Design the sleeve that ties a fibre cable to an SC plug. Take x = 0 at the shoulder of the plug's brass rear body; x runs back along the cable, in mm.

A knurled tail, 4.3 in diameter, extends to x = 5.6, with aramid yarn laid over it. The cable jacket, 3.0 outside and 2.0 inside, begins at x = 7.0. It is backed from within by a metal tube, 2.0 in diameter up to 11.2. Both yarn and jacket must be gripped, for a cable pull of 44 N.

A soft boot is then pushed on from behind, as far as x = 7.0, and must not slip off. Its outside there is 5.5, because the plug's housing slides over it. The sleeve has to pass over everything before it is closed with a hand tool. 200,000 a year.

The metal must close without cracking or springing open, so I use aluminium 3003-H14, cold formed from wire and pierced. It is made 0.3 larger in diameter than tail and jacket, and the crimp closes it.

Once closed, the sleeve runs from x = 0.6 to 12.1. Its front bore is 4.22 on the 4.3 tail, a bite of 0.08 that presses the yarn into the knurl. A cone leads down to the jacket.

From 7.5 to 10.6 the bore is 2.7. This squeezes the jacket's wall from 0.5 to 0.35 against the tube inside. The last 1.0 is left open at 3.3, so that the outside steps from 3.97 at the waist to 4.4. The boot's bead lies in that waist, ahead of a shoulder of about 0.2 all round.

CAD program (OpenSCAD, mm):

```openscad
// SC crimp sleeve, as closed. Here x runs back from the plug's nose; the rear body's shoulder, the brief's x = 0, is at 16.4.

$fn = 96;

CABLE_D = 3;
SLEEVE_WALL = 0.4;
// on the diameter: a sleeve's room before it is crimped, and its bite after
CRIMP = 0.3;
KNURL_BITE = 0.08;
JACKET_BITE = 0.3;
SC_TAIL_D = 4.3;
SC_TAIL_END = 22;
SC_SLEEVE_X = 17;
SC_JACKET_X = 23.4;
SC_SLEEVE_END = 28.5;
SC_STEP_D = 4.1;
SC_BELL_L = 1;

// Revolves an outline of [x, diameter] about the plug's axis.
module turned(outline) {
    rotate([0, 90, 0])
        rotate_extrude()
            polygon([for (p = outline) [p[1] / 2, p[0]]]);
}

// A crimp sleeve as it is made, wide enough to slide over knurl, yarn and jacket. Its stations are [x, bore, outside].
function sleeve_blank(front, post_end, jacket, end, post_d, small) =
    let (large = post_d + 2 * SLEEVE_WALL)
    [for (s = [[front, post_d, large], [post_end, post_d, large], [jacket, CABLE_D, small], [end, CABLE_D, small]])
        [s[0], s[1] + CRIMP, s[2] + CRIMP]];

// The same metal, closed to that bore.
function crimped(station, x, bore) =
    [x, bore, sqrt(pow(station[2], 2) - pow(station[1], 2) + pow(bore, 2))];

function sleeve_outline(stations) = concat(
    [for (s = stations) [s[0], s[1]]],
    [for (i = [len(stations) - 1 : -1 : 0]) [stations[i][0], stations[i][2]]]
);

SC_BLANK = sleeve_blank(SC_SLEEVE_X, SC_TAIL_END, SC_JACKET_X, SC_SLEEVE_END, SC_TAIL_D, SC_STEP_D);
SC_BELL_X = SC_SLEEVE_END - SC_BELL_L;
SC_WAIST = [
    [SC_JACKET_X, CABLE_D],
    [SC_JACKET_X + 0.5, CABLE_D - JACKET_BITE],
    [SC_BELL_X - 0.5, CABLE_D - JACKET_BITE]
];
SC_BELL = [[SC_BELL_X, CABLE_D + CRIMP], [SC_SLEEVE_END, CABLE_D + CRIMP]];
SC_SLEEVE = concat(
    [for (x = [SC_SLEEVE_X, SC_TAIL_END]) crimped(SC_BLANK[0], x, SC_TAIL_D - KNURL_BITE)],
    [for (p = concat(SC_WAIST, SC_BELL)) crimped(SC_BLANK[len(SC_BLANK) - 1], p[0], p[1])]
);

turned(sleeve_outline(SC_SLEEVE));
```
